Three air openings in a machine's sheet-metal top need covers: two in the outer roof and one in the ceiling of the working chamber below it.

- Each opening is 236 by 276 mm with 8 mm corner radii, in 2 mm coated steel sheet. The cover lies flat on the sheet.
- Round each opening the sheet has four flush M4 rivet nuts, at the corners of a 260 by 300 mm rectangle with the same middle.
- Free area for air: at least 200 cm².
- No gap wider than 6 mm, so that fingers and dropped screws stay out.
- Outside size at most 300 by 340 mm.
- It must come off for cleaning, from the side on which it lies.
- One of them meets abrasive dust and polishing paste, and is wiped down often.
- 36 a year, all alike.

Area and gap width set the pattern. I cut 38 slots, each 108 by 6 mm with round ends, in two columns of 19. One slot has 640 mm², so together they give 243 cm². The rows are 14 mm apart, which leaves 8 mm webs. A strip of 10 mm between the columns ties the webs in the middle.

The slotted field measures 226 by 258 mm and lies wholly over the opening. The sheet is 280 by 320 mm, so it laps the opening by 22 mm all round. Four 4.5 mm holes near the corners take M4 screws; without them the cover can't be fastened. They lie over the rivet nuts, at 260 by 300 mm about the middle, which is 10 mm in from the edges.

I choose 2 mm stainless 304, laser cut and left bare. Paint would be thin on so many slot edges and would soon be wiped through. One flat shape serves all three places, with no bends and no tools to pay for.

CAD program (CadQuery, mm):

```python
"""Vent grille."""

import cadquery as cq

SKIN = 2
VENT = (280, 320)

result = (
    cq.Workplane("XY")
    .rect(*VENT)
    .extrude(SKIN)
    .edges("|Z")
    .fillet(4)
    .faces(">Z")
    .workplane(origin=(0, 0, SKIN))
    .rarray(118, 14, 2, 19)
    .slot2D(108, 6)
    .cutThruAll()
    # for M4 screws, over the sheet's rivet nuts
    .pushPoints([(x, y) for x in (-130, 130) for y in (-150, 150)])
    .hole(4.5)
)
```
